- Holds the two bearings on which a cassette platform swivels. Datum: the motor plate's face; depths count away from it along the axis.
- Motor plate: six M3 threads at radius 38.5 mm, and a spigot Ø51.98 x 1.5 mm that centres the housing. Its M6 holes at radius 45.5 mm must stay open.
- Bearings 40 x 52 x 7 mm at depths 2 to 9 and 15.5 to 22.5 mm. The deeper outer ring is fixed; the other must slide under a wave washer, 45 x 51.6 mm, 2.4 mm high when fitted, 100 N.
- Between the inner rings turns a Ø43.5 spacer.
- The spindle's turning flange, Ø68, starts at depth 23 mm.
- Worst load: 100 N at 180 mm from the axis, or 18 N m, which puts 1.3 kN on each bearing.
- Swivel stops nearby leave a radius of 45 mm.
- 150 a year.

Both bearing seats must run true to each other and to the spigot, which makes this a turned part. The deep seat is bored with the barrel. The other is bored with the flange, in jaws cut true to that barrel.

The deep seat is Ø51.98 and 6.5 mm long, a press fit. The sliding seat is Ø52.02 and 11.4 mm long, so it takes bearing, washer and spigot in one bore. Between them stays a lip 4.1 mm thick with a Ø48.5 hole. The fixed ring butts against one side and the washer pushes from the other, which takes the play out of both bearings.

The barrel is Ø62 and leaves 5 mm of wall round the bearings. It ends at 22 mm, 1 mm short of the turning flange. A Ø84 x 3.5 mm flange carries the six screws and stops just inside the M6 holes. The aluminium stays bare, so no coating alters the seats.

The part in build123d (millimetres):

```python
"""Bearing housing. Its origin lies on the swivel axis, in the barrel's free end; z points to the motor plate, whose face is at z = 22."""

import math
from build123d import *

EDGE_BREAK = 0.3
PAN_Z = 37
MOTOR_PLATE_T = 9
MOUNT_Z = 73
BEARING_D = 52
BEARING_W = 7
OUTER_RING_D = 48.5
SPACER_L = 6.5
WAVE_H = 2.4
SPINDLE_FLANGE_T = 4
SHOULDER_H = 0.5
HOUSING_D, HOUSING_FLANGE_D, HOUSING_FLANGE_T, HOUSING_SCREW_R, HOUSING_SCREW_COUNT, HOUSING_Z = 62, 84, 3.5, 38.5, 6, 42
RING_PLAY = 0.02
SMALL_M = 3  # thread of the housing's screws
CLEAR = {3: 3.4, 4: 4.5, 5: 5.5}
SEAT_GRIP = 0.02  # the fixed bearing's seat is so much under size
SLIDING_SEAT_D = BEARING_D + RING_PLAY
UNDER_Z = MOUNT_Z - MOTOR_PLATE_T
SEAT_Z = SPINDLE_FLANGE_T + SHOULDER_H  # on the spindle
LOWER_BEARING_Z = PAN_Z + SEAT_Z
SPACER_Z = LOWER_BEARING_Z + BEARING_W
UPPER_BEARING_Z = SPACER_Z + SPACER_L
UP = (Align.CENTER, Align.CENTER, Align.MIN)
DOWN = (Align.CENTER, Align.CENTER, Align.MAX)
FLIP = Rot(180, 0, 0)


def polar(radius, angle):
    return radius * math.cos(math.radians(angle)), radius * math.sin(math.radians(angle))


def bolt_circle(radius, count, start):
    return [polar(radius, start + 360 * k / count) for k in range(count)]


HOUSING_SCREWS = bolt_circle(HOUSING_SCREW_R, HOUSING_SCREW_COUNT, 0)


def blind_hole(d, depth):
    Cylinder(d / 2, depth, align=DOWN, mode=Mode.SUBTRACT)


def rims(part, d, z):
    """The circular edges of that diameter at that height."""
    return [e for e in part.edges().filter_by(GeomType.CIRCLE) if abs(e.radius - d / 2) < 0.001 and abs(e.arc_center.Z - z) < 0.001]


height = UNDER_Z - HOUSING_Z
with BuildPart() as housing:
    Cylinder(HOUSING_D / 2, height, align=UP)
    with Locations((0, 0, height)):
        Cylinder(HOUSING_FLANGE_D / 2, HOUSING_FLANGE_T, align=DOWN)
        blind_hole(SLIDING_SEAT_D, UNDER_Z - UPPER_BEARING_Z + WAVE_H)
    with Locations(FLIP):
        blind_hole(BEARING_D - SEAT_GRIP, SPACER_Z - HOUSING_Z)
    Hole(OUTER_RING_D / 2)
    chamfer(rims(housing, BEARING_D - SEAT_GRIP, 0) + rims(housing, SLIDING_SEAT_D, height) + rims(housing, HOUSING_D, 0)
            + rims(housing, HOUSING_FLANGE_D, height) + rims(housing, HOUSING_FLANGE_D, height - HOUSING_FLANGE_T), EDGE_BREAK)
    with Locations(*HOUSING_SCREWS):
        Hole(CLEAR[SMALL_M] / 2)

result = housing.part
```
